- Purpose: close the end of a pivot pin and hold down the disc spring that preloads its two ball bearings.
- Datum: the pin's flat end face, about 9.5 mm across, with an M5 thread in its centre.
- An M5 button-head screw, head 9.5 mm across, clamps the part against that face.
- The disc spring surrounds the pin. Its outer rim, 20 mm in diameter, bears on this part level with the datum.
- The spring pushes with 250 N, steadily. The thrust from hand loads stays below that and does not compress it further.
- The preload must not bend the part permanently.
- Quantity: 480 a year.

This is a flat ring that works as a small plate: held in the middle by the screw, pushed at its rim by the spring. Laser-cut 304 sheet is the simplest way to make it, and tumbling takes off the burr that would otherwise lie under the spring.

The outside is 21 mm, which covers the spring's 20 mm rim with 0.5 mm to spare all round. The 5.3 mm hole clears the M5 screw.

Thickness follows from bending at the edge of the screw head. The 250 N acts 5.25 mm outside it, spread over a circle of 29.8 mm: 44 N·mm per mm. At 2 mm thick that gives 6 x 44 / 2² = 66 MPa. At 1 mm it would be 264 MPa, above the roughly 205 MPa yield of 304, and the washer could dish and lose preload.

CAD program (CadQuery, mm):

```python
"""Pivot end washer."""

import cadquery as cq

END_WASHER = (5.3, 21, 2)


def make_ring(inside, outside, height):
    return cq.Workplane("XY").circle(outside / 2).circle(inside / 2).extrude(height)


def make_pivot_end_washer():
    return make_ring(*END_WASHER)


result = make_pivot_end_washer()
```
